- Job: the clear front of a 7 inch touch display on a laboratory balance. Users press it with gloved fingers.
- Datum: the crease at the top of the sloping display face; distances run down the slope.
- Frame: a ledge 212.4 mm wide, from 20 to 139 mm, with 8 mm corners at the front. At 20 mm a band rises 2.5 mm above the ledge, and the front may not stand proud of it.
- Black foam tape, 0.5 mm thick, lies on the ledge. Its window is 154 × 86 mm, centred at 78 mm.
- The display, 165 × 100 mm, is bonded behind the window with clear resin. It hangs in an opening of 166 × 101 mm.
- Worst load: 50 N from a finger in the middle of the window.
- It is wiped with water and 70% ethanol, in rooms at 10 to 30 °C.
- Quantity: 4,000 a year.

Fingers and wiping cloths pass over this face for years, so it has to resist scratches and ethanol and stay flat. Plain soda-lime float glass does that, and it is cut from sheet without a mould.

It is 2 mm thick. With the 0.5 mm tape that brings it level with the band, so there is no step to collect dirt. Bending stress under a finger rises with the inverse square of thickness: 1 mm glass would see four times as much. The resin ties the display to its back, which shares the 50 N and leaves no air between finger and touch sensor.

The outline is 212.4 × 118.8 mm and follows the frame, with 8 mm radii at the two front corners. The upper corners are square, because they meet the straight band, with a gap of 0.2 mm. The edges are ground, since cracks start from a raw cut. The black tape shows through the glass as a border, so nothing has to be printed.

The part in CadQuery (millimetres):

```python
"""Cover glass. y = 0 is the crease and y runs up the slope, so the brief's distances are negative here; z = 0 is the back of the glass."""

import cadquery as cq

FACE_W = 212.4
FACE_L = 139
FACE_R = 8
BAND = 20
GLASS_T = 2

GLASS_TOP_Y = -BAND - 0.2

result = (
    cq.Workplane("XY")
    .box(FACE_W, FACE_L + GLASS_TOP_Y, GLASS_T, centered=(True, False, False))
    .translate((0, -FACE_L, 0))
    .edges("|Z and <Y")
    .fillet(FACE_R)
)
```
